Behind the middle of a pump diaphragm, 2 mm thick, sits a disc that clamps it against a plastic-skinned disc on the gas side, which is 57 mm across and flat within 46 mm, and moves with it 4 mm each way at 1400 rpm. Measured back from the diaphragm's rear face, the gas-side disc sends an 8 mm square neck to a stop at 3 mm and an M6 stud onward to the rod, whose 12 mm shim bears at 11 mm; that disc is bare metal within 16 mm of diameter, so the clamp has to seal outside this, and its smooth front gives no hold for tightening. The rod's load reaches 350 N, the crankcase opening around the disc is 72 mm wide, and we use 3,000 a year.

This disc sets the diaphragm's squeeze, seals its middle and gives it an edge to roll on. Die-cast A380 gives all of that with draft on every side, and the casting only needs tumbling.

A square pocket 3 mm deep stops the neck, so the faces stay 2 mm apart however hard the stud is tightened. A ridge 0.3 mm high then pinches the diaphragm to 1.7 mm, or 15%. Its flat top runs from 19.6 to 23.6 mm across, outside the bare metal.

From 46 mm outward the face curves away on a 16 mm radius towards the 57 mm rim, so the diaphragm rolls on it and doesn't fold over a corner. The plate thins outward, to 2.4 mm at the rim.

A hexagon on the back takes a 16 mm key; its draft narrows it from 15.7 mm across flats at the plate to 15.2 mm at the end. The pocket turns the neck with it, which screws the stud into the rod without any recess on the gas side.

The part in CadQuery (millimetres):

```python
"""Support disc."""

from math import cos, radians, tan
import cadquery as cq

SUPPORT_T = 11
DIAPHRAGM_T = 2
PINCH = 1.7
STUD_D = 6
SQUARE = 8
SQUARE_L = 5
CLAMP_R = 25.5
FLARE_W = 3
FLARE = 18
ROLL_R = 16
DISC_R, FLARE_H = CLAMP_R + FLARE_W, FLARE_W * tan(radians(FLARE))
DISC_PARTING = 1.5

ridge = DIAPHRAGM_T - PINCH  # seals the diaphragm's middle against the gas-side disc
section = (
    cq.Sketch()
    .polygon([(0, 0), (9, 0), (9.8, ridge), (11.8, ridge), (12.6, 0), (CLAMP_R, 0), (DISC_R, -FLARE_H),
              (DISC_R, -DISC_PARTING), (DISC_R - 0.04, -3.4), (0, -5.2), (0, 0)])
    .vertices(cq.selectors.NearestToPointSelector((CLAMP_R, 0, 0)))
    .fillet(ROLL_R)
    .reset()
    .vertices(cq.selectors.NearestToPointSelector((DISC_R, -FLARE_H, 0)))
    .fillet(0.6)
    .reset()
)
disc = cq.Workplane("XZ").placeSketch(section).revolve(360, (0, 0, 0), (0, 1, 0))

# hexagon for the diaphragm key
key = cq.Workplane("XY").polygon(6, 2 * 8 / cos(radians(30))).extrude(-SUPPORT_T, taper=2)

# the square neck bottoms here, which sets the squeeze
neck = cq.Workplane("XY").rect(SQUARE + 0.6, SQUARE + 0.6).extrude(DIAPHRAGM_T - SQUARE_L, taper=2)

stud = (
    cq.Workplane("XY")
    .workplane(offset=DIAPHRAGM_T - SQUARE_L)
    .circle((STUD_D + 0.7) / 2)
    .extrude(-(SUPPORT_T + DIAPHRAGM_T - SQUARE_L), taper=1.5)
)

result = disc.union(key).cut(neck).cut(stud)
```
